- Carries a wheel's steering angle from a plastic gear below a plate up to an encoder above it, without play. Torque is negligible.
- Heights from the plate's underside; the plate is 6.35 mm thick.
- Two bearings in the plate, 8 mm bore: lower face at −0.8, upper face at 7.15. Inner rings are 9.1 mm outside; the fixed rings begin at 10.9 mm.
- Gear: socket for a 6.35 mm hex, with crush ribs. Its floor, at −9.2, holds an M3 insert.
- Encoder rotor: 12.7 mm hex bore, 9.85 to 20.85.
- The shaft goes in from above, with the gear already in place. An M3 × 35 screw from the top pulls the two together.
- 400 a year.

Since it drops in from above, every step gets larger towards the top: a 6.35 mm hex for the gear, a 7.98 mm journal, a 9.8 mm shoulder and a hex for the encoder.

Play is removed at both ends. The upper hex is 12.72 mm across flats, 0.02 over the rotor's bore, so it is a push fit in the plastic. The lower one is drawn between the gear's crush ribs until its end meets the insert. A 3.2 mm hole runs the full 30 mm for that screw, which leaves 5 mm of thread in the insert and 1.6 mm of wall at the small hex.

The shoulder rests on the upper bearing's inner ring and, at 9.8 mm, stays clear of the fixed ring. Torque is negligible, so 6061 is enough. The shaft is turned and drilled, both hexes are milled, and it is anodised black.

The part in CadQuery (millimetres):

```python
"""Encoder shaft, upright: z = 0 is its lower end, 9.2 mm below the plate's underside."""

import math
import cadquery as cq

ENCODER_BEARING_BORE, ENCODER_BEARING_LIP = 8, 0.8
JOURNAL_PLAY = 0.02
ENCODER_HEX = 12.7
ENCODER_HEX_ROUND = 14.3
EDGE = 0.3
PLATE_T = 6.35
PLATE_GAP = 47.6
DECK_H = PLATE_GAP + PLATE_T
ENCODER_GEAR_H = 27.3
ENCODER_LIFT = 4
ENCODER_T = 14
ENCODER_ROTOR_PROUD = 0.5
ENCODER_SHOULDER_D, ENCODER_GRIP, DRAW_HOLE_D = 9.8, 0.02, 3.2  # the large hex is a push fit in the encoder's rotor
GEAR_HEX = 6.35
GEAR_HEX_ROUND = 7.1
GEAR_SOCKET = 8
ENCODER_FLOAT = 0.4
ENCODER_BEARING_H = PLATE_GAP - ENCODER_BEARING_LIP, DECK_H + ENCODER_BEARING_LIP
ENCODER_GEAR_L = ENCODER_BEARING_H[0] - ENCODER_FLOAT - ENCODER_GEAR_H
ENCODER_SHAFT_H = ENCODER_GEAR_H + ENCODER_GEAR_L - GEAR_SOCKET
ENCODER_ROTOR_H = DECK_H + ENCODER_LIFT - ENCODER_ROTOR_PROUD
ENCODER_ROTOR_L = ENCODER_T - ENCODER_LIFT + 2 * ENCODER_ROTOR_PROUD


def stepped(z, *rounds, edge=EDGE):
    """Rounds (diameter, z of its top) stacked from z, with every outer corner chamfered."""
    points = []
    for k, (d, top) in enumerate(rounds):
        for level, other, toward in ((z, k - 1, 1), (top, k + 1, -1)):
            step = (d - rounds[other][0]) / 2 if 0 <= other < len(rounds) else math.inf
            c = min(edge, step / 2)
            points += [(d / 2 - c, level), (d / 2, level + toward * c)][::toward] if c > 0 else [(d / 2, level)]
        z = top
    return points


GEAR_HEX_L, ENCODER_SHOULDER, ENCODER_SEAT = (h - ENCODER_SHAFT_H for h in (*ENCODER_BEARING_H, ENCODER_ROTOR_H))
ENCODER_SHAFT_L = ENCODER_SEAT + ENCODER_ROTOR_L
ENCODER_SHAFT = stepped(
    0,
    (GEAR_HEX_ROUND, GEAR_HEX_L),
    (ENCODER_BEARING_BORE - JOURNAL_PLAY, ENCODER_SHOULDER),
    (ENCODER_SHOULDER_D, ENCODER_SEAT),
    (ENCODER_HEX_ROUND, ENCODER_SHAFT_L),
)


def hex_flats(across, z, length, play):
    """What is milled off a round to leave a hex for a bore of that size."""
    return (
        cq.Workplane("XY", origin=(0, 0, z))
        .circle(across)
        .polygon(6, (across - play) / math.cos(math.pi / 6))
        .extrude(length)
    )


shaft = (
    cq.Workplane("XZ")
    .polyline([(0, 0), *ENCODER_SHAFT, (0, ENCODER_SHAFT_L)])
    .close()
    .revolve(360, (0, 0, 0), (0, 1, 0))
    .cut(cq.Workplane("XY").circle(DRAW_HOLE_D / 2).extrude(ENCODER_SHAFT_L))
    .cut(hex_flats(GEAR_HEX, 0, GEAR_HEX_L, play=0))
    .cut(hex_flats(ENCODER_HEX, ENCODER_SEAT, ENCODER_ROTOR_L, play=-ENCODER_GRIP))
)

result = shaft
```
